- Turned ornament under each post of a floor mirror, which also locks two feet in place.
- Datum: post axis, and the lower ends of the feet's tails, 140.7 mm above the floor.
- The tails lie in front and behind, from 10.5 to 19 mm off the axis, and stand 0.3 mm below the post's end.
- The post has a 4.2 mm pilot hole on its axis, 37 mm deep, for one half of a 6 x 70 mm double-ended dowel screw.
- The feet's undersides start 19 mm from the axis and fall away outward at about 36°.
- Tightened by hand to about 2 N m, for an estimated 185 N on each tail.
- Must stay clear of the floor, also on thick carpet.
- 40,000 a year.

A hand has to turn this with 2 N m, so it needs a good girth: I swell it to about 40 mm low down, where the fingers go. It is turned from beech bar, bored and parted off in one setup.

The top is a flat shoulder 35 mm across. It covers the tails from 10.5 to 17.5 mm off the axis, roughly 85 mm² each, so 185 N presses with about 2 MPa.

The other half of the dowel screw goes into a matching 4.2 mm pilot, 37 mm deep, 0.7 of the screw's diameter. The narrowest neck lies about 27 mm down and is 29 mm across, which still leaves 11 mm of wood round the thread.

At 74 mm long it hangs 67 mm above the floor. It ends in a small flat.

CAD program (OpenSCAD, mm):

```openscad
// Finial. Its shoulder clamps both tails against the ends of their slots.

$fn = 96;

FINIAL_PILOT = 4.2;
FINIAL_BORE = 37;
GROOVE_R = 1.2; // the creases between beads keep the tool's radius
FINIAL_H = 74; // it ends in a small flat

ARC_STEPS = 24;
EPS = 0.01;

// Centre of the circle through three points
function arc_centre(a, b, c) =
    let (u = b - a, v = c - a, k = 2 * cross(u, v))
    a + [v.y * (u * u) - u.y * (v * v), u.x * (v * v) - v.x * (u * u)] / k;

// Centre of the arc from a to b that leaves the arc about "previous" smoothly
function tangent_centre(previous, a, b) =
    let (n = a - previous, d = b - a)
    a + n * (d * d) / (2 * (n * d));

// Points from a towards b about a centre, without b itself
function arc(centre, a, b) =
    let (
        u = a - centre,
        v = b - centre,
        start = atan2(u.y, u.x),
        sweep = atan2(cross(u, v), u * v)
    )
    [for (i = [0 : ARC_STEPS - 1])
        let (t = start + sweep * i / ARC_STEPS)
        centre + norm(u) * [cos(t), sin(t)]];

// The half section between the run of arcs and the axis
module outline() {
    top = [17.5, 0];
    neck = [17.5, -15];
    crease_1 = [14.5, -30];
    crease_2 = [18, -38.5];
    belly = [19, -62];
    tip = [8, -FINIAL_H];

    c1 = arc_centre(top, [19.5, -7], neck);
    c2 = tangent_centre(c1, neck, crease_1);
    c3 = arc_centre(crease_1, [17.5, -34], crease_2);
    c4 = arc_centre(crease_2, [20, -53], belly);
    c5 = tangent_centre(c4, belly, tip);

    polygon(concat(
        arc(c1, top, neck),
        arc(c2, neck, crease_1),
        arc(c3, crease_1, crease_2),
        arc(c4, crease_2, belly),
        arc(c5, belly, tip),
        [tip, [0, -FINIAL_H], [0, 0]]
    ));
}

// Its two creases, at heights -30 and -38.5, eased to the turning tool
module section() {
    intersection() {
        offset(r = -GROOVE_R) offset(delta = GROOVE_R) outline();
        // Keeps the section on its side of the axis
        translate([0, -FINIAL_H]) square(FINIAL_H);
    }
}

module finial() {
    difference() {
        rotate_extrude() section();
        translate([0, 0, -FINIAL_BORE])
            cylinder(h = FINIAL_BORE + EPS, d = FINIAL_PILOT);
    }
}

finial();
```
